The top plate of a payload quadcopter carries a 1.38 kg battery pack, 69 mm wide and 137 mm long, centred at y = −76 (x across from the centre line, y aft, in mm). M3 supports stand under it at (±14.5, −176), (±31, −120), (±31, −16) and (±19, 42), and nothing may stand proud beneath the pack. Two 20 mm straps go round pack and plate at y = −92 and −50 and must not creep along it. Two camera cheeks end in tabs 12 long and 3 thick at (±11, −155), long side fore and aft; a 27 × 13 power socket rises through at (0, 31). In a full-throttle climb the pack presses with 77 N. The craft flies outdoors in dry weather, and 10,000 plates are needed a year.

The plate has to be flat, light and stiff between supports 104 mm apart. I stamp it from 3 mm 6061-T6: at 10,000 a year a die pays, and one blow gives the outline and the openings.

Between y = −104 and −32 the plate narrows to 52 mm, with shoulders 74 mm wide at both ends. The straps lie in this waist, and the shoulders stop them from creeping. The die leaves the waist's edges sharp, with a burr on one face: under the motors' shaking the tight webbing could chafe through there and let the pack go. The pack is wider than the waist, so the straps bear on the waist's lower edges only; underneath they also cross the slots below the pack. So after stamping, the outline's lower edge is rounded to 0.5 mm all the way round, and the slots' lower edges are deburred.

Six slots of 15 × 28 mm under the pack take out about 20 g. They leave 52 − 30 = 22 mm of width, so 77 N spread over the span gives 77 × 104 / 8 / 33 = 30 MPa, which is low for this alloy.

The four holes under the pack are countersunk to 6.8 mm, so that the screws lie flush; the outer four are plain 3.2 mm holes. The cheek slots are 14.8 × 3.3 mm, because their round ends must clear the tabs' square corners. The socket's opening has 0.6 mm of play.

The model, in FreeCAD:

```python
"""Top plate."""

import math

import FreeCAD as App
import Part
from FreeCAD import Vector

PLATE_T = 3
NOSE_POST, FRONT_POST, REAR_POST, TAIL_POST = (14.5, -176), (31, -120), (31, -16), (19, 42)
M3_CLEAR = 3.2
M3_SINK = 6.8
TOP_EDGE = [(0, -177, 12), (10, -181.5, 4), (20, -181.5, 5), (20, -140, 12), (37, -127, 6), (37, -113, 6), (26, -104, 6),
            (26, -32, 6), (37, -23, 6), (37, -9, 6), (27, 3, 12), (24.5, 47.5, 5), (12, 47.5, 3), (8, 43.5, 3)]
TOP_SLOTS, TOP_SLOT = (-116, -80, -44), (10.5, 15, 28, 4)  # y of each pair; x, width, length, corner radius
STRAP_EDGE_R = 0.5
CAMERA_W = 19
CHEEK_TAB_Y = -155
CHEEK_SLOT = (14.8, 3.3)
PLUG = (27, 13)
PLUG_Y = 31
PLUG_PLAY = 0.6


def rounded(corners):
    """A face through (x, y, radius) corners."""
    points, edges, ends = [Vector(c[0], c[1], 0) for c in corners], [], []
    for k, p in enumerate(points):
        a, b, r = (points[k - 1] - p).normalize(), (points[(k + 1) % len(points)] - p).normalize(), corners[k][2]
        half = a.getAngle(b) / 2
        ends.append((p + a * (r / math.tan(half)), p + (a + b).normalize() * (r / math.sin(half) - r), p + b * (r / math.tan(half))))
    for k, (start, middle, end) in enumerate(ends):
        edges.append(Part.LineSegment(ends[k - 1][2], start).toShape())
        edges.append(Part.Arc(start, middle, end).toShape())
    return Part.Face(Part.Wire(edges))


def rounded_rectangle(x, y, width, length, r):
    """A face centred on (x, y)."""
    w, h = width / 2, length / 2
    return rounded([(x - w, y - h, r), (x + w, y - h, r), (x + w, y + h, r), (x - w, y + h, r)])


def upright_slot(x, y, length, width):
    """A round-ended face along y, centred on (x, y)."""
    r, h = width / 2, (length - width) / 2
    low_left, low_right = Vector(x - r, y - h, 0), Vector(x + r, y - h, 0)
    top_left, top_right = Vector(x - r, y + h, 0), Vector(x + r, y + h, 0)
    return Part.Face(Part.Wire([
        Part.Arc(low_left, Vector(x, y - h - r, 0), low_right).toShape(),
        Part.LineSegment(low_right, top_right).toShape(),
        Part.Arc(top_right, Vector(x, y + h + r, 0), top_left).toShape(),
        Part.LineSegment(top_left, low_left).toShape(),
    ]))


def both_sides(half):
    return half + [(-x, y, r) for x, y, r in reversed(half) if x]


def pairs(*points):
    return [(side * x, y) for x, y in points for side in (1, -1)]


ARM_POSTS, NOSE_POSTS, TAIL_POSTS = pairs(FRONT_POST, REAR_POST), pairs(NOSE_POST), pairs(TAIL_POST)
CHEEK_TABS = pairs((CAMERA_W / 2 + PLATE_T / 2, CHEEK_TAB_Y))

up = Vector(0, 0, PLATE_T)
plate = rounded(both_sides(TOP_EDGE)).extrude(up)
# The straps bear on the outline's lower edge; the slots' lower edges are only deburred
plate = plate.makeFillet(STRAP_EDGE_R, [e for e in plate.Edges if e.CenterOfMass.z < 0.01])

openings = [rounded_rectangle(x, y, *TOP_SLOT[1:]) for x, y in pairs(*[(TOP_SLOT[0], y) for y in TOP_SLOTS])]
openings += [upright_slot(x, y, *CHEEK_SLOT) for x, y in CHEEK_TABS]
openings.append(rounded_rectangle(0, PLUG_Y, *(size + PLUG_PLAY for size in PLUG), 2))
plate = plate.cut([face.extrude(up) for face in openings])

plate = plate.cut([Part.makeCylinder(M3_CLEAR / 2, PLATE_T, Vector(x, y, 0)) for x, y in NOSE_POSTS + TAIL_POSTS + ARM_POSTS])
# flush, under the pack: 90 degree countersinks, as deep to the tip as their radius
plate = plate.cut([Part.makeCone(0, M3_SINK / 2, M3_SINK / 2, Vector(x, y, PLATE_T - M3_SINK / 2)) for x, y in ARM_POSTS])

result = plate
Part.show(result)
```
